- Axle for a belt idler on a robot's carriage. Four per robot, 1,200 a year.
- Datum: the face of a 15 mm aluminium plate with a reamed 10 mm hole right through.
- Idler: 18 mm wide, from 1 to 19 mm off that face. It runs on two ball bearings 10 x 26 x 8, one flush with each end. Only their inner rings, up to 15 mm across, may be touched.
- Behind the plate: an 8 mm drive flange with 10 mm seats, 4 mm deep, that must be located by the pins and held by an M6 screw through each.
- In front: an arm passes 24 mm off the face.
- Load: the belt pulls square to the axle with up to 1,900 N, in the middle of the idler.
- A fitter must be able to change the bearings without taking the plate off.

With 1,900 N acting 10 mm off the plate, the pin bends most at the plate's face: 19,000 N mm over the 98 mm³ of a 10 mm round is about 194 MPa. C45 carries that, and the bearings' bore fixes the diameter.

A collar 1 mm thick and 13.5 mm across sets the idler's distance and touches only the inner ring. It is also the shoulder that the M6 screw pulls against, so one screw clamps pin, plate and drive flange together. The spigot is 18 mm long: 15 in the plate and 3 in the flange's seat, which locates the flange and leaves 1 mm free at the bottom.

The thread stops short of the plate's front face, so the most loaded section is solid. Outside the idler a groove takes a snap-on clip. With the arm drawn out of the way, idler and bearings come off without touching the screw. The pin ends 21.6 mm out, clear of the arm.

Every feature is round, so it is turned from bar.

The model, in CadQuery:

```python
"""Idler pin."""

import math
import cadquery as cq

LEAD_IN = 0.5
IDLER_W = 18
IDLER_PIN_D = 10
COLLAR_L = 1
SPIGOT_L = 18
PITCH = {2.5: 0.45, 3: 0.5, 4: 0.7, 5: 0.8, 6: 1, 8: 1.25, 10: 1.5, 12: 1.75, 16: 1.5, 25: 1.5, 32: 1.5, 40: 1.5}
POINT = math.tan(math.radians(31))                  # of a 118 degree drill, a unit of radius


def core_of(m, depth):
    """Diameter and full depth of the drilled hole."""
    return m - PITCH[m], depth + 2 * PITCH[m]


def tapped(m, z, depth):
    d, full = core_of(m, depth)
    return [(0, z), (m, z), (m, z + depth), (d, z + depth), (d, z + full), (0, z + full + d / 2 * POINT)]


def turned(profile):
    """A body of revolution about z, from its corners as (diameter, z)."""
    return (
        cq.Workplane("XZ")
        .polyline([(d / 2, z) for d, z in profile])
        .close()
        .revolve(360, (0, 0), (0, 1))
    )


def clip_end(z):
    """The end of a 10 mm journal beyond z, with the groove of a DIN 6799 clip, size 7."""
    return [(IDLER_PIN_D, z), (7, z), (7, z + 1), (IDLER_PIN_D, z + 1), (IDLER_PIN_D, z + 2), (IDLER_PIN_D - 2 * LEAD_IN, z + 2.5), (0, z + 2.5)]


IDLER_PIN = [(0, -SPIGOT_L), (IDLER_PIN_D - 2 * LEAD_IN, -SPIGOT_L), (IDLER_PIN_D - 0.02, LEAD_IN - SPIGOT_L), (IDLER_PIN_D - 0.02, 0), (13.5, 0), (13.5, COLLAR_L), (IDLER_PIN_D, COLLAR_L), *clip_end(COLLAR_L + IDLER_W + 0.05)]

pin = turned(IDLER_PIN).cut(turned(tapped(6, -SPIGOT_L, 13)))

result = pin
```
